Cooling air for a 1,300 W drill motor is drawn forward over the windings by this part, which turns with the armature at 16,000 rpm and throws the air out sideways. Measured back from the motor's front bearing, the 10 mm shaft has a flat 13 mm long, 4.3 mm from its axis, and a fixed inlet collar with a 40 mm eye ends at 12.5 mm. The space round the shaft is 69 mm across at its narrowest between collar and bearing, with outlets in its sides; 2,000 pieces a year.

Air comes in through a 40 mm eye and has to leave at the sides, so this is a radial fan. It is 56 mm across, which leaves at least 6 mm all round in the 69 mm space for the air on its way to the outlets.

Sixteen straight blades, 5 mm deep, stand on the rear of a 2 mm disc. They stop 1.5 mm short of the inlet collar. The disc closes the front, so the air turns outward instead of running on into the bearing. With all blades on one side the mould opens straight, without slides.

Glass-filled PA6 is light and strong enough: the rim runs at 47 m/s, and 1,360 kg/m³ x (47 m/s)² is 3 MPa. The V0 grade suits the place beside live windings.

The bore is 9.92 mm, a light press on the shaft, and its flat carries the torque. The hub is 12.8 mm long, so as to be caught between the end of the shaft's flat and the bearing. For this the bore's flat runs right to the hub's rear face, and the lead-in at each end is on the round part of the bore only. A lead-in all round would take away the flat for the last 1.5 mm, and only the press would keep the fan from creeping back by that much, which brings the blades onto the inlet collar.

CAD program (FreeCAD, mm):

```python
"""Motor fan. The x axis is the shaft's and points forward; the front bearing (HEAD_BEARING_X) begins at x = -84."""

import math

import FreeCAD as App
import Part
from FreeCAD import Vector

DRAFT = 1
MOTOR_FAN_X = (-97, -88)
HEAD_BEARING_X = -84
X = Vector(1, 0, 0)


def tan(angle):
    return math.tan(math.radians(angle))


def turn(profile):
    """Revolves corners (x, diameter) about the x axis."""
    corners = [Vector(x, d / 2, 0) for x, d in profile]
    face = Part.Face(Part.makePolygon(corners + corners[:1]))
    return face.revolve(Vector(0, 0, 0), X, 360)


def slot(x, y, spacing, r):
    """A slot outline at x, along y, with its end arcs centred spacing apart."""
    low, high = y - spacing / 2, y + spacing / 2
    a, b = Vector(x, low, -r), Vector(x, high, -r)
    c, d = Vector(x, high, r), Vector(x, low, r)
    return Part.Wire([
        Part.LineSegment(a, b).toShape(),
        Part.Arc(b, Vector(x, high + r, 0), c).toShape(),
        Part.LineSegment(c, d).toShape(),
        Part.Arc(d, Vector(x, low - r, 0), a).toShape(),
    ])


def flatted_bore(part, span, d, flat):
    """A bore with a flat toward +y from end to end, and a lead-in at both ends on its round part only."""
    length = span[1] - span[0]
    bore = Part.makeCylinder(d / 2, length, Vector(span[0], 0, 0), X)
    for x, way in zip(span, (X, -X)):
        bore = bore.fuse(Part.makeCone(d / 2 + 0.4, d / 2, 0.4 / tan(15), Vector(x, 0, 0), way))
    bore = bore.cut(Part.makeBox(length, d, d, Vector(span[0], flat, -d / 2)))  # last, so that the flat stays whole and stops the hub at the rear
    return part.cut(bore)


MOTOR_FAN_D, MOTOR_FAN_BLADES = 56, 16

(rear, front), nose = MOTOR_FAN_X, HEAD_BEARING_X - 0.2  # the hub reaches from the end of the shaft's flat to 0.2 short of the front bearing
fan = turn([(rear, 0), (rear, 14.4), (front - 2, 14.8), (front - 2, MOTOR_FAN_D), (front, MOTOR_FAN_D), (front, 12.9), (nose, 12.4), (nose, 0)])
hub_root = [e for e in fan.Edges if abs(e.CenterOfMass.x - (front - 2)) < 1e-4 and e.Length < math.pi * 20]
fan = fan.makeFillet(1, hub_root)

blade_y, blade_length = MOTOR_FAN_D / 2 - 6.5, front - 4 - rear
blade = Part.makeLoft([
    slot(front - 2, blade_y, 11.6 - 1.4, 1.4 / 2),
    slot(front - 2 - blade_length, blade_y, 11.6 - 1.4, 1.4 / 2 - blade_length * tan(DRAFT)),
], True, True)
blades = [blade.rotated(Vector(0, 0, 0), X, k * 360 / MOTOR_FAN_BLADES) for k in range(MOTOR_FAN_BLADES)]
fan = fan.fuse(blades).removeSplitter()

# the roots of the blades, and of the hub's front end
roots = []
for e in fan.Edges:
    c = e.CenterOfMass
    if abs(c.x - (front - 2)) < 1e-4 and math.hypot(c.y, c.z) > 10:
        roots.append(e)
    elif abs(c.x - front) < 1e-4 and e.Length < math.pi * 20:
        roots.append(e)
fan = fan.makeFillet(0.4, roots)
fan = flatted_bore(fan, (rear, nose), 9.92, 4.3)

result = fan
Part.show(result)
```
